Job: join one end of a travelling bridge to its guide blocks. Datum: bridge middle x = 0, runway middle y = 0 (outward positive), underside z = 0; mm.

- Blocks at (±380, 30), tops at z = 2, four M8 each on a 50 square; 11 kN together.
- Beams above, 100 wide at x = ±285, ending at y = 78; cross beam at y = -290 to -210.
- Drive plate 169.9 x 150 x 12 at (0, -91): held by M8 at (±70, ±25) from there, slides ±2 in y, pushes 4.3 kN along x. A 70 pinion passes down; four M8 heads lie below on a 130 circle.
- Buffer discs, 75 x 12, at y = ±55, z = 17; outer faces 970 apart; 30 kN each.
- Units: M6 at (-187, 2), (-147, -162), (150, 22), (150, -72), (-127, -192); M10 at (120, -84.5); sensor screws at (167, -116), (203, -116), (±18, -185); M12 sensor plugs pass through 20 mm holes at (-167, -80), (-195, -120).

80 a year, indoors.

Everything meets here, so one thick plate is simpler than a frame. It is 30 mm S235, plasma-cut. The outer part is 946 mm long to reach the blocks and carry the buffer discs; the inner part narrows to 694 mm, enough for the beams.

Welding the beams on will warp it. The underside is therefore faced 2 mm deep afterwards, from y = -20 outward, and the block holes are drilled then, to the rails' gauge.

The drive plate sits in a pocket 8 mm deep, 170 mm wide and 154 mm long. Its walls take the 4.3 kN push, while the extra length leaves 2 mm of slide each way. Inside it a 100 mm bore passes the pinion, and four 18 mm holes clear the screw heads.

M12 threads in the end edges hold the discs, with at least 7 mm of plate above and below. The sensors get 9 mm holes for M6 screws, so that they can be adjusted.

The part in OpenSCAD (millimetres):

```openscad
// Truck plate. The same at both ends of a bridge: only the far one carries a drive.

$fn = 96;
eps = 0.01;

RIB = 12;
PLATE = 20;
THICK = 30;
CLEAR_8 = 9;  // ISO 273 clearance hole
PITCH_12 = 1.75;

function four(x, y) = [for (i = [-1, 1], j = [-1, 1]) [i * x, j * y]];

function ring(diameter, count, start = 0) =
    [for (k = [0 : count - 1]) let (a = start + 360 * k / count) diameter / 2 * [cos(a), sin(a)]];

function moved(points, at) = [for (p = points) p + at];

COLUMN_LENGTH = 2500;
COLUMN_Z = 2 * PLATE;  // on its base plate and floor plate
CAP_Z = COLUMN_Z + COLUMN_LENGTH;
RAIL_35_TOP = 55;
RAIL_35_HOLES = 50;
TOOTH_PITCH = 10;
PINION_TEETH = 20;
FELT_TEETH = 16;
PINION_R = PINION_TEETH * TOOTH_PITCH / (2 * PI);
FELT_R = FELT_TEETH * TOOTH_PITCH / (2 * PI);
ADJUST = 4;  // the drive plate's whole travel, which sets the pinion's play
SWITCH = [60, 60, 130];  // limit switch, whose width alone counts here
FLAG = [100, 20, 8];  // the flats that it senses
SWITCH_SCREWS = 18;
SWITCH_GAP = 3;
SWITCH_HOLE = 9;  // wide holes let a switch be set 1.5 each way
STRIKER_THICK = RIB;  // discs on the plates' edges, which meet a buffer's whole face
STRIKER_THREAD = 21;
PUMP = [70, 70, 55];
BOX_LUG = 12;
RUNWAY_TUBE = [150, 300, 8];
RUNWAY_Z = CAP_Z + 2 * PLATE;
RUNWAY_TOP = RUNWAY_Z + RUNWAY_TUBE[1];
X_RAIL_Y = 30;  // rail, outward from the runway's middle
X_PITCH_Y = -59;  // the rack's pitch line, likewise
X_PAD_HEIGHT = 22;
X_SEAT = RUNWAY_TOP + X_PAD_HEIGHT;
STOP_Z = RUNWAY_TOP - 100;
STOP_BUFFERS = [[-55, 192], [55, 192]];
TRUCK = 970;  // over its strikers
TRUCK_END = TRUCK / 2 - STRIKER_THICK;
TRUCK_OUT = 90;  // its edges
TRUCK_STEP = -105;
TRUCK_IN = -290;
BLOCK_SEAT = 2;  // milled out of the underside when the bridge is welded
BLOCK_SEAT_Y = -20;
TRUCK_Z = X_SEAT + RAIL_35_TOP - BLOCK_SEAT;
TRUCK_BORE = 100;
X_BLOCK = 380;
X_PLATE = [170, 150];
X_PLATE_R = 20;
X_PLATE_SEAT = 8;
X_PLATE_SCREWS = four(70, 25);
HEAD_ROOM = 18;  // for the heads of the reducer's screws
X_PINION_Y = X_PITCH_Y - PINION_R;
X_FELT = 120;
X_SWITCH = 185;
X_SWITCH_Y = -RUNWAY_TUBE[0] / 2 - FLAG[2] - SWITCH_GAP - SWITCH[1] / 2;
X_PUMP_AT = [150, -25];
BRIDGE_BOX = [110, 140, 70];
BRIDGE_BOX_AT = [-167, -80];
SENSOR_HOLE = 20;  // passes an M12 plug
TRUCK_WAYS = [BRIDGE_BOX_AT, [-195, -120]];
RANGER_AT = [0, -185];
TRUCK_EARTH = [-127, -192];
BEAM_TUBE = [100, 250, 6];
BEAM_X = 285;
BEAM_OUT = BEAM_X + BEAM_TUBE[0] / 2;
REDUCER_BOLTS = ring(130, 4, 45);

function block_holes(holes, centres) =
    [for (c = centres, p = four(holes / 2, holes / 2)) c + p];

function box_lugs(box) =
    [for (i = [-1, 1]) [i * (35 - box[0] / 2), i * (box[1] / 2 + BOX_LUG)]];

X_BLOCK_HOLES = block_holes(RAIL_35_HOLES, [[-X_BLOCK, X_RAIL_Y], [X_BLOCK, X_RAIL_Y]]);
SWITCH_TAPS = [[-SWITCH_SCREWS, 0], [SWITCH_SCREWS, 0]];
X_SWITCH_HOLES = concat(moved(SWITCH_TAPS, [X_SWITCH, X_SWITCH_Y]), moved(SWITCH_TAPS, RANGER_AT));
X_DRIVE_AT = [0, X_PINION_Y];
X_FELT_AT = [X_FELT, X_PITCH_Y - FELT_R];
X_PLATE_TAPS = moved(X_PLATE_SCREWS, X_DRIVE_AT);
TRUCK_M6 = concat(
    moved(box_lugs(BRIDGE_BOX), BRIDGE_BOX_AT),
    moved(box_lugs(PUMP), X_PUMP_AT),
    [TRUCK_EARTH]
);
TRUCK_STRIKERS_Z = STOP_Z + STOP_BUFFERS[0][1] - TRUCK_Z;
TRUCK_STRIKERS = [for (b = STOP_BUFFERS) [0, b[0]]];

// Holes that run up from z = 0.
module drill(points, diameter, depth) {
    for (p = points)
        translate([p[0], p[1], -eps])
            cylinder(d = diameter, h = depth + eps);
}

module drill_through(points, diameter) {
    drill(points, diameter, THICK + eps);
}

// Blind threads, drilled three pitches deeper.
module tap(points, size, pitch, depth) {
    drill(points, size, depth);
    drill(points, round(10 * (size - pitch + 0.01)) / 10, depth + 3 * pitch);
}

right = [
    [BEAM_OUT + RIB, TRUCK_IN],
    [BEAM_OUT + RIB, TRUCK_STEP],
    [TRUCK_END, TRUCK_STEP],
    [TRUCK_END, TRUCK_OUT]
];

module outline() {
    offset(r = -5) offset(delta = 5)  // inner corners
        offset(r = 5) offset(delta = -5)  // outer corners
            polygon(concat(right, [for (i = [3 : -1 : 0]) [-right[i][0], right[i][1]]]));
}

difference() {
    linear_extrude(THICK) outline();

    // seat of the rail's blocks
    translate([-TRUCK / 2, BLOCK_SEAT_Y, -eps])
        cube([TRUCK, TRUCK_OUT - BLOCK_SEAT_Y + eps, BLOCK_SEAT + eps]);

    // seat of the drive plate
    translate([X_DRIVE_AT[0], X_DRIVE_AT[1], THICK - X_PLATE_SEAT])
        linear_extrude(X_PLATE_SEAT + eps)
            offset(r = X_PLATE_R)
                square([X_PLATE[0] - 2 * X_PLATE_R, X_PLATE[1] + ADJUST - 2 * X_PLATE_R], center = true);

    drill_through([X_DRIVE_AT], TRUCK_BORE);
    drill_through(X_BLOCK_HOLES, CLEAR_8);
    drill_through(moved(REDUCER_BOLTS, X_DRIVE_AT), HEAD_ROOM);
    drill_through(X_PLATE_TAPS, 8);
    drill_through(TRUCK_M6, 6);
    drill_through(X_SWITCH_HOLES, SWITCH_HOLE);
    drill_through([X_FELT_AT], 10);
    drill_through(TRUCK_WAYS, SENSOR_HOLE);

    // strikers' threads, in from both ends
    for (i = [-1, 1])
        translate([i * TRUCK_END, 0, TRUCK_STRIKERS_Z])
            rotate([0, -i * 90, 0])
                tap(TRUCK_STRIKERS, 12, PITCH_12, STRIKER_THREAD);
}
```
